Inside a rover's box, this part holds a gearmotor in line with a wheel axle and leaves room for the shaft coupling between them. Datum: the gearhead's front face, z toward the wheel.

- Gearhead: 28 mm pilot, 2 mm high; four M4 screws from the wheel side on a 35 mm circle, heads 7 mm across.
- Box wall: inner face at z = 67. A 45 mm axle spigot stands 3.5 mm through it.
- Four M5 screws from the motor side on a 62 mm circle, at 45° to the M4 ones, heads 8.5 mm across; they clamp wall and axle unit too. A 3 mm pin on the same circle, midway between two of them.
- Coupling: 30 mm across. Its set screw, at z = 16, is tightened from the side after assembly.
- Torque 20 N m; gearmotor 0.8 kg, overhung.
- 24 a year.

Alignment decides the form. A one-piece bell lets the 28 mm gearhead pilot and the 45 mm spigot recess be bored in one chucking, so gearmotor and axle share a centre line. I turn it from aluminium 6061-T6.

The screw heads set the diameters. The M4 heads reach 42 mm across, so the bore is 44 mm; it clears the coupling by 7 mm all round. The M5 heads come in to 53.5 mm, so the outside is 49 mm. That leaves a 2.5 mm wall.

The floor is 5 mm thick. There, 20 N m puts 20 / (4 × 0.0175) = 286 N on each M4 screw. The flange at the wall is 76 mm across and 6 mm thick, and the recess is 4 mm deep for the 3.5 mm spigot.

Two opposite 22 mm windows, centred at z = 20, let a key reach the coupling's set screw.

Anodising is masked at the fits.

The part in build123d (millimetres):

```python
"""Motor adapter. A bell round the coupling."""

import math
from build123d import *

EDGE = 0.5  # lead-in on turned pieces
CLEAR = {3: 3.4, 4: 4.5, 5: 5.5}  # clearance holes
DOWEL_PLAY = 0.5  # round a spring pin's free end
SHEET = 2
MOUNT_D = 76
MOUNT_CIRCLE = 62
MOUNT_DOWEL = 3
SPIGOT_D = 45
THREAD_START = -8
COUPLING_HUB = 18.5
COUPLING_GAP = 13
SET_SCREW_Z = 5
AXLE_END = THREAD_START - COUPLING_HUB
SHAFT_END = AXLE_END - COUPLING_GAP
SHAFT_L = 29.5
GEAR_FACE = SHAFT_END - SHAFT_L
ADAPTER_T, ADAPTER_FLANGE_T, ADAPTER_FLOOR, ADAPTER_RECESS = -SHEET - GEAR_FACE, 6, 5, 4
ADAPTER_D, ADAPTER_BORE, ADAPTER_WINDOW = 49, 44, 22  # the windows reach the set screw on the gearhead's shaft
GEAR_PILOT = 28
GEAR_CIRCLE = 35


def toward(angle):
    return Vector(math.cos(math.radians(angle)), math.sin(math.radians(angle)))


def on_circle(d, count, first=0):
    return [tuple(toward(first + k * 360 / count) * d / 2)[:2] for k in range(count)]


def corners(profile):
    """A turned profile's points (radius, z) from its corners (diameter, z) or (diameter, z, chamfer)."""
    plain, points = [Vector(c[0] / 2, c[1]) for c in profile], []
    for k, (corner, p) in enumerate(zip(profile, plain)):
        beside = (plain[k - 1], plain[(k + 1) % len(plain)])
        points += [p + (q - p).normalized() * corner[2] for q in beside] if len(corner) > 2 else [p]
    return [(p.X, p.Y) for p in points]


def turned(profile):
    with BuildSketch(Plane.XZ) as section:
        with BuildLine():
            Polyline(corners(profile), close=True)
        make_face()
    return section.sketch


def circles(plane, holes):
    """A sketch of holes (x, y, diameter)."""
    with BuildSketch(plane) as sketch:
        for x, y, d in holes:
            with Locations((x, y)):
                Circle(d / 2)
    return sketch.sketch


MOUNT_HOLES = on_circle(MOUNT_CIRCLE, 4, 45)
MOUNT_DOWEL_HOLE = on_circle(MOUNT_CIRCLE, 1, 90)[0]
GEAR_HOLES = on_circle(GEAR_CIRCLE, 4)
ADAPTER = [(GEAR_PILOT, 0, 0.3), (ADAPTER_D, 0, EDGE), (ADAPTER_D, ADAPTER_T - ADAPTER_FLANGE_T), (MOUNT_D, ADAPTER_T - ADAPTER_FLANGE_T, EDGE), (MOUNT_D, ADAPTER_T, EDGE),
           (SPIGOT_D, ADAPTER_T, EDGE), (SPIGOT_D, ADAPTER_T - ADAPTER_RECESS), (ADAPTER_BORE, ADAPTER_T - ADAPTER_RECESS), (ADAPTER_BORE, ADAPTER_FLOOR), (GEAR_PILOT, ADAPTER_FLOOR)]
WINDOW_Z = SHAFT_L - COUPLING_HUB + SET_SCREW_Z + 4

with BuildPart() as adapter:
    revolve(turned(ADAPTER), Axis.Z)
    holes = [*((*p, CLEAR[5]) for p in MOUNT_HOLES), (*MOUNT_DOWEL_HOLE, MOUNT_DOWEL + DOWEL_PLAY), *((*p, CLEAR[4]) for p in GEAR_HOLES)]
    extrude(circles(Plane.XY, holes), ADAPTER_T, mode=Mode.SUBTRACT)
    extrude(circles(Plane.YZ, [(0, WINDOW_Z, ADAPTER_WINDOW)]), ADAPTER_D, both=True, mode=Mode.SUBTRACT)

result = adapter.part
```
